Two links tilt the trunk of a humanoid robot by pushing and pulling on a cross bar at the front of its waist. Design that bar. Measured from its middle, the links' ball joints are centred 62 mm to each side. Each ball is 17 mm wide, sits against the bar's end and is clamped there by an M6 x 25 screw along the bar's axis. The bar is bonded into a holder whose boss is 20 mm across and 68 mm long, centred, and will be bored to suit. Each link pulls or pushes with up to 1.1 kN, square to the bar. Dry indoor use; 200 bars a year.

The balls leave 2 x (62 - 8.5) = 107 mm for the bar's length. Its diameter follows from bending at the boss, whose face lies 34 mm from the middle and 28 mm from the load: 1,100 N x 28 mm = 31 N m. A 12 mm bar has a section modulus of 170 mm³, so it sees 182 MPa. Soft 303 stainless yields at about 240, and the boss keeps nearly 4 mm of wall.

Ground bar comes at a true diameter, so the shop only saws it, faces the ends square and to length as seats for the balls, chamfers them and taps them. 303 cuts and threads cleanly and needs no plating.

The screw passes the ball and leaves 8 mm of thread in the bar. The M6 thread is 10.5 mm deep, and its drill ends 5 mm or more short of the boss, so the most loaded section stays solid.

The part in FreeCAD (millimetres):

```python
"""Waist bar."""

import FreeCAD as App
import Part
from FreeCAD import Vector

LINK_X = 62
BAR_D = 12
BALL_WIDE = 17
PITCH = {2: 0.4, 3: 0.5, 4: 0.7, 5: 0.8, 6: 1.0}
CORE = {2: 1.6, 3: 2.5, 4: 3.3, 5: 4.2, 6: 5.0}


def tap(d, length, top):
    """Tapped hole: blind, with the tap drill running on."""
    thread = top - length - 1.5 * PITCH[d]
    bottom = thread - 2 * PITCH[d]
    tip = 0.3 * CORE[d]
    return Part.makeCylinder(d / 2, top + 0.01 - thread, Vector(0, 0, thread)).multiFuse([
        Part.makeCylinder(CORE[d] / 2, top - bottom, Vector(0, 0, bottom)),
        Part.makeCone(0, CORE[d] / 2, tip, Vector(0, 0, bottom - tip)),
    ])


BAR_HALF = LINK_X - BALL_WIDE / 2

bar = Part.makeCylinder(BAR_D / 2, 2 * BAR_HALF, Vector(0, 0, -BAR_HALF))
bar = bar.makeChamfer(0.4, [e for e in bar.Edges if isinstance(e.Curve, Part.Circle)])

hole = tap(6, 9, BAR_HALF)
bar = bar.cut(hole)
bar = bar.cut(hole.rotated(Vector(0, 0, 0), Vector(1, 0, 0), 180))

result = bar.removeSplitter()
Part.show(result)
```
